Design the block that ties a drone's rotor spar to its nose truss. The spar is a 28 x 28 mm square tube running along y; its axis is the datum, with x forward and z up. It drops in from above and is held down by a separate cap. Its underside has a 4.8 mm hole at x = 0 for locating it lengthways.

Two 20 mm tubes arrive from behind. One is horizontal at z = 0. The other rises forwards at 43.5° through x = -73.7, z = -44.2. The spar pushes up with as much as 570 N, or down with 370 N. A nose shell bears on the front at x = 22 and is held by an M4 screw at z = -3. The shell's slot leaves 26.6 mm of width. Salt spray and constant vibration; 20 a year.

Two tubes at an odd angle and a square seat in one small piece suit milling from 6061-T6, 26 mm thick, with the sockets drilled in a jig.

The tubes are bonded in sockets of 20.5 mm diameter, 24 mm deep. The sloping one carries 570 / sin 43.5° = 830 N over about 1,500 mm² of glue, or 0.6 MPa. The tube axes cross 27 mm behind the spar, which adds about 15 N m, so the sockets must hold in bending as well.

The seat is 28.3 mm wide, with a front post of nearly 8 mm. Its walls end 0.5 mm below the spar's top, so the cap clamps the spar and not the block. Four M4 threads, at x = ±18 and y = ±8 mm, take the cap's screws. Under the spar, 11 mm of floor holds a pressed 4 mm dowel for the spar's hole. The front post is tapped M4 for the shell. The outline's inner corners have 5 mm radii.

The model, in CadQuery:

```python
"""Root block."""

from math import cos, radians, sin
import cadquery as cq

ROTOR_X = 610
DECK = 702  # axes of the spars and the top tubes
KEEL = 388  # height of the sloping tube's axis at x = STATION
STATION = 252
SLOPE = 43.5  # the sloping tube's angle
LEAD_IN = 0.5
SPAR = 28
SPAR_PLAY = 0.3
DOWEL_D = 4
DOWEL_PRESS = 0.02
SOCKET_D, SOCKET_DEPTH = 20.5, 24
TEE_W = 26
TEE_NOSE = 27
POST_T, POST_GAP, RAIL_MOUTH, DIAGONAL_MOUTH, BLOCK_FLOOR = 8, 0.5, 54, 392, 11  # root block
ROOT_SCREW_Y = 8
ROOT_THREAD = 10
NOSE_SCREW_Z = 699
SIN, COS = sin(radians(SLOPE)), cos(radians(SLOPE))
BOTH = (1, -1)
FORE = (1, 0, 0)


def socket(point, way, d, depth):
    """A hole with a lead-in at its mouth."""
    return (
        cq.Workplane(cq.Plane(origin=point, xDir=way, normal=(0, -1, 0)))
        .polyline([(0, 0), (0, d / 2 + LEAD_IN), (LEAD_IN, d / 2), (depth, d / 2), (depth, 0)])
        .close()
        .revolve(360, (0, 0, 0), (1, 0, 0))
    )


def seat(width, mouth, floor, length):
    """A channel along y between two heights, with a lead-in at its mouth."""
    half, throat = width / 2, mouth - LEAD_IN
    return (
        cq.Workplane("XZ", origin=(0, length / 2, 0))
        .polyline([(-half - LEAD_IN, mouth), (half + LEAD_IN, mouth), (half, throat), (half, floor), (-half, floor), (-half, throat)])
        .close()
        .extrude(length)
    )


def diagonal_point(s, across=0):
    """x and z, from the spar's axis, of a point s along the diagonal."""
    return STATION + s * COS - across * SIN - ROTOR_X, KEEL + s * SIN + across * COS - DECK


def root_body():
    """The root block's outer shape, drawn in side view from the spar's axis."""
    side, top, half = SPAR / 2 + POST_T, SPAR / 2 - POST_GAP, TEE_NOSE / 2
    floor = -SPAR / 2 - BLOCK_FLOOR
    knee = diagonal_point(DIAGONAL_MOUTH + (floor - diagonal_point(DIAGONAL_MOUTH, -half)[1]) / SIN, -half)
    crotch = (-RAIL_MOUTH, -SPAR / 2)
    outline = [
        (side, top),
        (-RAIL_MOUTH, top),
        crotch,
        diagonal_point(DIAGONAL_MOUTH + SOCKET_DEPTH, half),
        diagonal_point(DIAGONAL_MOUTH, half),
        diagonal_point(DIAGONAL_MOUTH, -half),
        knee,
        (POST_T, floor),
        (side, -SPAR / 2 + 4),
    ]
    corners = [cq.selectors.NearestToPointSelector((x, 0, z)) for x, z in (crotch, knee)]
    return (
        cq.Workplane("XZ", origin=(0, TEE_W / 2, 0))
        .polyline(outline)
        .close()
        .extrude(TEE_W)
        .edges(corners[0] + corners[1])
        .fillet(5)
    )


ROOT_SCREWS = [(s * (SPAR + POST_T) / 2, t * ROOT_SCREW_Y) for s in BOTH for t in BOTH]

x, z = diagonal_point(DIAGONAL_MOUTH)
root_screws = cq.Workplane("XY", origin=(0, 0, SPAR / 2)).pushPoints(ROOT_SCREWS).circle(4 / 2).extrude(-ROOT_THREAD)
dowel = cq.Workplane("XY", origin=(0, 0, -SPAR / 2)).circle((DOWEL_D - DOWEL_PRESS) / 2).extrude(-BLOCK_FLOOR)
nose_screw = cq.Workplane("YZ", origin=(SPAR / 2, 0, NOSE_SCREW_Z - DECK)).circle(4 / 2).extrude(POST_T)

result = (
    root_body()
    .cut(seat(SPAR + SPAR_PLAY, SPAR / 2 - POST_GAP, -SPAR / 2, 2 * TEE_W))
    .cut(socket((-RAIL_MOUTH, 0, 0), FORE, SOCKET_D, SOCKET_DEPTH))
    .cut(socket((x, 0, z), (COS, 0, SIN), SOCKET_D, SOCKET_DEPTH))
    .cut(root_screws)
    .cut(dowel)
    .cut(nose_screw)
)
```
